- Closes the outer side of a handle bracket on a freezer door and keeps a sliding pusher in its guide.
- Datum, mm: d inward from the recess floor on which the cover lies, f forward from the door's front face, w from mid-height.
- Recess: 1.5 deep, f −44 to 58.3, open at the rear and at w ±18.5.
- The bracket's far wall begins at d 26. It has 4.2 holes at (f 35, w 10) and (f 10, w −10), reached from beyond it by 3.5 mm screws.
- A 3.4 hole, 4.5 deep, lies at (f −33, w 11).
- The pusher fills w ±5 over most of the length, from d 0.2 inward, and slides 6.4 along f.
- Loads: knocks and the pusher's light rubbing. Wiped with ethanol.
- Two per freezer, 4,000 a year.

This is the side that people see and brush against, so I want no screw heads on it. Two bosses reach 26 mm through the bracket to its far wall, and the screws enter from there, on the inboard side.

The plate is 1.5 mm thick and lies flush, 102 mm long and 37 mm high, with 0.3 mm of gap at the front. Its flat inner face keeps the pusher in its guide with 0.2 mm of play.

The bosses are 7.6 mm across at the root. At w ±10 they pass the pusher's side with 1.2 mm to spare. Their 2.8 mm pilot holes run 25 mm deep and end 2.5 mm from the visible face. That doesn't spare it sink marks: the boss walls are 2.7 mm thick at the root, and a 1.5 mm plate bears only about 0.9 mm without them. The mould's outer face is spark-eroded to a VDI 30 texture to mask them.

The rear end has no screw, so a 3 mm peg locates it. The peg is loose in its 3.4 mm hole and doesn't hold the end down by itself: 54 mm beyond the last screw, a pull of 1 N would lift the plate by over 2 mm, away from the pusher. So a 2.5 mm drop of neutral-cure silicone goes into the hole at assembly; it holds the end, and still lets the cover be pulled off for repair. The drop is 8 mm³ and the peg leaves 11 mm³ free, so none is pressed out towards the pusher. Plate, bosses and peg all pull straight out of an ABS mould with no slides.

CAD program (CadQuery, mm):

```python
"""Bracket cover, drawn where it sits on the freezer: x = d - 303.5, y = -60 - f, z = w."""

import cadquery as cq

DRAFT = 0.6
WALL = 2.5
PILOT = 2.7
DOOR_BACK = -16
BAR_T = 12
BRACKET_X = -305
BRACKET_H = 37
FULCRUM = cq.Vector(-287, -114)
COVER_SCREWS = [(-95, 10), (-70, -10)]
BRACKET_PEG = (-27, 11)

LID_X = BRACKET_X + 1.5
HEEL = cq.Vector(-11, -6.5)
HEEL_R = 2.5
HEEL_Y = FULCRUM.y + HEEL.y + HEEL_R

wall = FULCRUM.x + BAR_T - WALL

lid = (
    cq.Workplane("ZY", origin=(LID_X, (HEEL_Y + DOOR_BACK) / 2, 0))
    .placeSketch(cq.Sketch().rect(BRACKET_H, DOOR_BACK - HEEL_Y).vertices().fillet(0.5))
    .extrude(LID_X - BRACKET_X, taper=DRAFT)  # outer face textured to VDI 30
)
inside = cq.Workplane("YZ", origin=(LID_X, 0, 0))
peg = inside.pushPoints([BRACKET_PEG]).circle(3 / 2).extrude(4, taper=2)  # set in a drop of silicone
posts = inside.pushPoints(COVER_SCREWS).circle(7.6 / 2).extrude(wall - LID_X, taper=DRAFT)
pilots = (
    cq.Workplane("ZY", origin=(wall, 0, 0))
    .pushPoints([(z, y) for y, z in COVER_SCREWS])
    .circle((PILOT + 0.1) / 2)
    .extrude(wall - LID_X - 1, taper=DRAFT)
)

result = lid.union(peg).union(posts).cut(pilots)
```
